- One wing of a swallowtail butterfly that beats when a crank is turned. 200 a year, and 200 mirrored.
- Datum: the hinge line, at the point 1.2 mm ahead of the rod's flat back; "out" is away from the body.
- Rod's hook: holds a hinge pin in a seat 2.8 mm across. It is 6 mm across outside and runs from 7.6 mm in front to 1.2 mm behind. The pin drops in with the wing held upright, then slides outward.
- Prop: a round tip, 3.6 mm wide, under the wing 16.1 mm out. It slides about 4.5 mm as the wing goes from 24° below level to 46° above. It meets the wing 0.8 mm below the hinge line.
- Nothing pulls the wing down: its own weight must keep it on the prop.
- Body: goes on after the wings and shuts the pin into the hook. Its shoulder stops a lifted wing 75° above level, and bears on it only 2 mm out from the hinge line, so 1 N up at the tip, 65 mm out, presses there with about 33 N.
- A fingertip may load the tip with 1 N, up or down.
- Room: 80 mm out, 150 mm front to rear.
- Must read as a swallowtail in one colour.

All weight outward of the hinge helps to hold the wing on its prop, so the outline is free to follow the butterfly. The forewing reaches 65.5 mm out, and with the tailed hindwing the piece is 132 mm long.

I print it solid in blue PLA, flat on its underside. That gives the prop a smooth, level face to slide on. The plate is 1.6 mm thick. The fields between the veins are sunk 0.4 mm, so rim and veins stand out without a second colour. Where the veins crowd together it stays solid.

The hinge pin is part of the wing, 2.4 mm across, with a flat level with the underside so that it prints on the bed. Two lugs, 2.6 mm wide and 2 mm thick, carry it across a window 9.6 mm long. The window clears the hook by 0.3 mm outward and 0.4 mm at each end. The root near the hinge is 2 mm thick too, level with the top of the pin.

CAD program (build123d, mm):

```python
"""Right wing."""

import functools
from build123d import *

CLOSE = 0.2  # pivots whose play shows at the wings
ROD_BACK = -1.2  # from the datum, counted forward
HEAD_FRONT = 7.6
WING_PIN_R = 1.2
HOOK_THICK = 1.6
SEAT_R = WING_PIN_R + CLOSE
HOOK_R = SEAT_R + HOOK_THICK
WING_THICK, RIB_HIGH, RIM_WIDE, VEIN_WIDE = 1.6, 0.4, 1.1, 0.9
LUG_WIDE, LUG_PLAY, LUG_FILLET, WINDOW_PLAY = 2.6, 0.4, 0.5, 0.3
ROOT_REACH, ROOT_RAMP = 5.5, 1  # lugs and root are as thick as the pin
WINDOW = HOOK_R + WINDOW_PLAY
LUG_FRONT, LUG_BACK = -HEAD_FRONT - LUG_PLAY - LUG_WIDE, -ROD_BACK + LUG_PLAY + LUG_WIDE
LEADING_EDGE = [(2.8, LUG_FRONT), (7.5, -20.5), (15.5, -35), (28, -48.5), (41, -55), (53, -56.8), (65, -55.5)]
FORE_CUSPS = [(65.5, -54), (60, -42.5), (56.5, -36.5), (54.5, -30), (53.5, -23.5), (52, -15), (49.5, -8), (44.5, -2.5), (38.5, 1.8)]
FORE_SCALLOPS = [0.8, 0.5, 0.5, 0.5, 0.7, 0.7, 0.9, 0.7]
NOTCH = [(36.6, 2.3), (34.8, 1.7), (35.2, 5.8)]
HIND_LOBE = [(38, 6.3), (41.3, 8.7), (44.7, 15), (45.5, 23)]
HIND_CUSPS = [(45.7, 34.3), (43, 43.6), (35.3, 53)]
HIND_SCALLOPS = [1.4, 0.9, 1.7]
TAIL = [(35.7, 58), (39.1, 64), (41.3, 71), (39.5, 75.2), (36.5, 73), (34.8, 68), (34.3, 61), (33.9, 57), (33.3, 54)]
HIND_EDGE = [(31.5, 52.4), (28.2, 52.6), (24, 49.4), (20, 50.7), (15.3, 46), (11.6, 36), (8.8, 21.5), (6.4, 10.5), (4.9, 6.3), (2.8, LUG_BACK)]
VEINS = [
    [(12, -28), (22, -39.8), (33.7, -46.9), (47, -50.2), (61.5, -49)],
    [(7.3, -18.5), (17.3, -32.5), (28.6, -40.6), (43.7, -44.7), (59.2, -42.8)],
    [(5, -13.5), (14.7, -26), (26.2, -34.2), (41.5, -38.3), (55.8, -36.8)],
    [(4, -11), (13.3, -20.8), (26, -28), (39.3, -31.4), (53.8, -30.6)],
    [(4, -9.7), (12, -15.8), (23.5, -21.3), (37, -24.3), (52.7, -24.2)],
    [(4, -8.8), (12, -12.5), (23, -15.4), (35, -16.9), (51.2, -15.6)],
    [(4, -8), (11, -9.6), (20.6, -11), (34, -11.1), (48.3, -9.2)],
    [(4, -7.4), (13.4, -8.2), (21.4, -8.1), (31.5, -7), (43.6, -3.9)],
    [(4, 2), (12.3, 12.2), (22.4, 18.2), (34.2, 19.1), (44.2, 15.4)],
    [(6.3, 8.5), (13.1, 17.3), (22, 23.8), (32.7, 26.9), (44, 25.6)],
    [(8.2, 16), (14.2, 24.4), (23, 32), (34, 35.3), (44.5, 33.9)],
    [(9.5, 23.5), (14, 30.4), (20.4, 37.8), (30, 42.7), (41, 43.3)],
]
OVALS = [
    [(31, -2.8), (23, -5.8), (12.6, -7.2), (6, -7), (3.7, -5.2), (4.6, -1.7), (9.8, 5), (18.3, 10.2), (27.4, 11.6), (32.8, 10.3), (34.4, 5.5), (33.7, 0.5)],
    [(12.5, 0), (14, -1.3), (18, -1.2), (23, -0.3), (27.5, 1), (29.3, 2.8), (29.7, 5.2), (28, 6.5), (24, 6.2), (19.5, 5), (15, 2.7)],
]
SMALLEST_CELL = 8  # mm2; where the veins run together the wing stays solid


def d_section(radius, flat):
    """A circle with a flat below."""
    with BuildSketch() as section:
        Circle(radius)
        split(bisect_by=Plane((0, -flat, 0), z_dir=(0, 1, 0)))
    return section.sketch


def scallops(cusps, depths):
    for start, end, depth in zip(cusps, cusps[1:], depths):
        SagittaArc(start, end, depth)


def wing_outline(with_tail):
    with BuildSketch() as outline:
        with BuildLine():
            Spline(*LEADING_EDGE)
            Line(LEADING_EDGE[-1], FORE_CUSPS[0])
            scallops(FORE_CUSPS, FORE_SCALLOPS)
            ThreePointArc(FORE_CUSPS[-1], *NOTCH[:2])
            Line(*NOTCH[1:])
            Spline(NOTCH[-1], *HIND_LOBE)
            scallops([HIND_LOBE[-1], *HIND_CUSPS], HIND_SCALLOPS)
            if with_tail:
                Spline(HIND_CUSPS[-1], *TAIL)
            else:
                Line(HIND_CUSPS[-1], TAIL[-1])
            Spline(TAIL[-1], *HIND_EDGE)
            Line(HIND_EDGE[-1], LEADING_EDGE[0])
        make_face()
    return outline.sketch


def oval_vein(points):
    with BuildSketch() as ring:
        with BuildLine():
            Spline(*points, periodic=True)
        middle = make_face()
        offset(middle, VEIN_WIDE / 2)
        offset(middle, -VEIN_WIDE / 2, mode=Mode.SUBTRACT)
    return ring.sketch


@functools.cache
def make_right_wing():
    """A plate with raised rim and veins. Two lugs carry the hinge pin, which lies on the Y axis."""
    half = WING_THICK / 2
    with BuildPart() as wing:
        with BuildSketch() as plate:
            add(wing_outline(with_tail=True))
            with Locations((0, LUG_FRONT)):
                Rectangle(WINDOW, LUG_BACK - LUG_FRONT, align=Align.MIN)
            with Locations((0, (LUG_FRONT + LUG_BACK) / 2)):
                RectangleRounded(2 * WINDOW, LUG_BACK - LUG_FRONT - 2 * LUG_WIDE, LUG_FILLET, mode=Mode.SUBTRACT)
        extrude(amount=half, both=True)
        # Root and pin
        with BuildPart():
            extrude(plate.sketch, WING_PIN_R, dir=(0, 0, 1))
            with BuildSketch(Plane.XZ):
                Polygon((0, 0), (ROOT_REACH, 0), (ROOT_REACH, half), (ROOT_REACH - ROOT_RAMP, WING_PIN_R), (0, WING_PIN_R), align=None)
            extrude(amount=-2 * LUG_FRONT, both=True, mode=Mode.INTERSECT)
        extrude(Plane.XZ.offset(-LUG_BACK) * d_section(WING_PIN_R, half), LUG_BACK - LUG_FRONT, dir=(0, -1, 0))
        with BuildSketch(Plane.XY.offset(half), mode=Mode.PRIVATE) as cells:
            add(wing_outline(with_tail=False))
            offset(amount=-RIM_WIDE)
            Rectangle(2 * ROOT_REACH, -4 * LUG_FRONT, mode=Mode.SUBTRACT)
            for vein in VEINS:
                SlotArc(Edge.make_spline([Vector(p) for p in vein]), VEIN_WIDE, mode=Mode.SUBTRACT)
            for oval in OVALS:
                add(oval_vein(oval), mode=Mode.SUBTRACT)
        extrude([cell for cell in cells.sketch.faces() if cell.area > SMALLEST_CELL], RIB_HIGH, dir=(0, 0, -1), mode=Mode.SUBTRACT)
    return wing.part


result = make_right_wing()
```
